All connections of a robot arm end at the back of its base, on one removable wall. Seen from behind, from the middle plane and the floor (y, z):

- Base: opening y ±164, z 62 to 172; ten M6 at y ±50 and ±150, z 53 and 180, and at ±174, 117.
- Power socket: -112, 117; body 35 x 85, four M4 at ±16, ±51.5 from its centre.
- Signal socket: -46, 146; body just under 20, four M3 on 28.
- Six 12 mm buttons: z 83, y 40 to 135, 19 apart; their guard has M4 at y 49.5 and 125.5, z 69 and 97.
- Boards inside, on M3 standoffs: at y 0, 70, 140, z 108.5 and 161.5; and at y -10, 150, z 69.5 and 96.5.
- Battery clip M6: -26, 88. Earth M4: -150, 90.

Coolant drips from above; plugs are pulled by hand. 1,500 a year.

Everything here mounts on one plane, so this is a sheet piece: mild steel S235, laser-cut, folded once, tapped in a jig and painted.

I take 4 mm. Plug forces then don't flex the wall and its boards, and M3 and M4 screws find at least five turns of thread in the sheet, without nuts inside.

The wall is 364 mm wide and reaches from z 45 to 188. It overlaps the opening by 16 to 18 mm on every side, which gives a gasket its land under the ten screws.

Along the top the sheet is folded outward into a lip that stands 20 mm proud. Drips from the arm fall off its edge and don't run down over buttons and socket flanges. The four upper screw holes end 4.7 mm from the bend, less than twice the sheet's thickness, and folding would pull them oval. So they are not laser-cut but drilled after folding, in the tapping jig.

The sockets' bodies pass through close cut-outs and the buttons through 12.2 mm holes. The edges are broken all round, so that paint holds on them. Under the earth screw and the upper board's six standoffs, which earth the cables' screens, paint would insulate. So on the inside a spot 12 mm across is masked around each of these seven holes and stays bare.

The part in CadQuery (millimetres):

```python
"""Rear panel, seen from behind. X and Y here are y and z in the list above, from the same middle plane and floor; Z = 0 is the inside face, and +Z points out of the base."""

import math
import cadquery as cq


def polar(r, angle, at=(0, 0)):
    return at[0] + r * math.cos(math.radians(angle)), at[1] + r * math.sin(math.radians(angle))


def ring(count, d, first=0, at=(0, 0)):
    return [polar(d / 2, first + 360 * k / count, at) for k in range(count)]


def moved(spots, at):
    return [(u + at[0], v + at[1]) for u, v in spots]


CLEAR = {3: 3.4, 4: 4.5, 5: 5.5, 6: 6.6, 8: 9, 10: 11, 12: 13.5, 16: 18.5}
PANEL_WIDTH, PANEL_BOTTOM, PANEL_TOP, PANEL_CORNER = 364, 45, 188, 10
PANEL_SCREWS = [(y, z) for y in (-150, -50, 50, 150) for z in (53, 180)] + [(-174, 117), (174, 117)]
PANEL_THICK = 4
PANEL_LIP = 16
POWER_SOCKET_AT, SIGNAL_SOCKET_AT, BATTERY_AT = (-112, 117), (-46, 146), (-26, 88)
POWER_CUTOUT, POWER_CORNER = (36, 86), 3  # heavy-duty bulkhead housing, size 16B
POWER_SCREWS = [(u, v) for u in (-16, 16) for v in (-51.5, 51.5)]
SIGNAL_CUTOUT, SIGNAL_SCREWS = 20, ring(4, 28, 45)  # M23 flange socket
MEASURING_BOARD_AT = (70, 135)
MEASURING_BOARD_HOLES = [(u, v) for u in (-70, 0, 70) for v in (-26.5, 26.5)]
BRAKE_BOARD_AT = (70, 83)
BRAKE_BOARD_HOLES = [(u, v) for u in (-80, 80) for v in (-13.5, 13.5)]
BUTTONS = [(-30 + 19 * k, 0) for k in range(6)]
GUARD_SCREWS = [((BUTTONS[k][0] + BUTTONS[k + 1][0]) / 2, v) for k in (0, 4) for v in (-14, 14)]
EARTH_AT = (-150, 90)

BOARD_POSTS = moved(MEASURING_BOARD_HOLES, MEASURING_BOARD_AT) + moved(BRAKE_BOARD_HOLES, BRAKE_BOARD_AT)
PANEL_HOLES = [
    (CLEAR[3], BOARD_POSTS),
    (12.2, moved(BUTTONS, BRAKE_BOARD_AT)),
    (SIGNAL_CUTOUT, [SIGNAL_SOCKET_AT]),
    (CLEAR[6], PANEL_SCREWS),
    # tapped, at the thread's full diameter
    (4, [*moved(POWER_SCREWS, POWER_SOCKET_AT), EARTH_AT]),  # power socket and earth
    (3, moved(SIGNAL_SCREWS, SIGNAL_SOCKET_AT)),  # signal socket
    (6, [BATTERY_AT]),  # battery clip
    (4, moved(GUARD_SCREWS, BRAKE_BOARD_AT)),  # button guard
]

top, t = PANEL_TOP, PANEL_THICK
lip_end = 2 * t + PANEL_LIP

# the panel and its lip, which sheds drips
panel = (
    cq.Workplane("YZ")
    .polyline([
        (PANEL_BOTTOM, 0), (top + 2 * t, 0), (top + 2 * t, lip_end),
        (top + t, lip_end), (top + t, t), (PANEL_BOTTOM, t),
    ])
    .close()
    .extrude(PANEL_WIDTH / 2, both=True)
    .edges("|Z and <Y").fillet(PANEL_CORNER)
    .edges(cq.selectors.NearestToPointSelector((0, top + 2 * t, 0))).fillet(2 * t)
    .edges(cq.selectors.NearestToPointSelector((0, top + t, t))).fillet(t)
)

panel = panel.cut(
    cq.Workplane("XY")
    .center(*POWER_SOCKET_AT)
    .rect(*POWER_CUTOUT)
    .extrude(t)
    .edges("|Z").fillet(POWER_CORNER)
)

for d, spots in PANEL_HOLES:
    panel = panel.cut(cq.Workplane("XY").pushPoints(spots).circle(d / 2).extrude(t))

result = panel
```
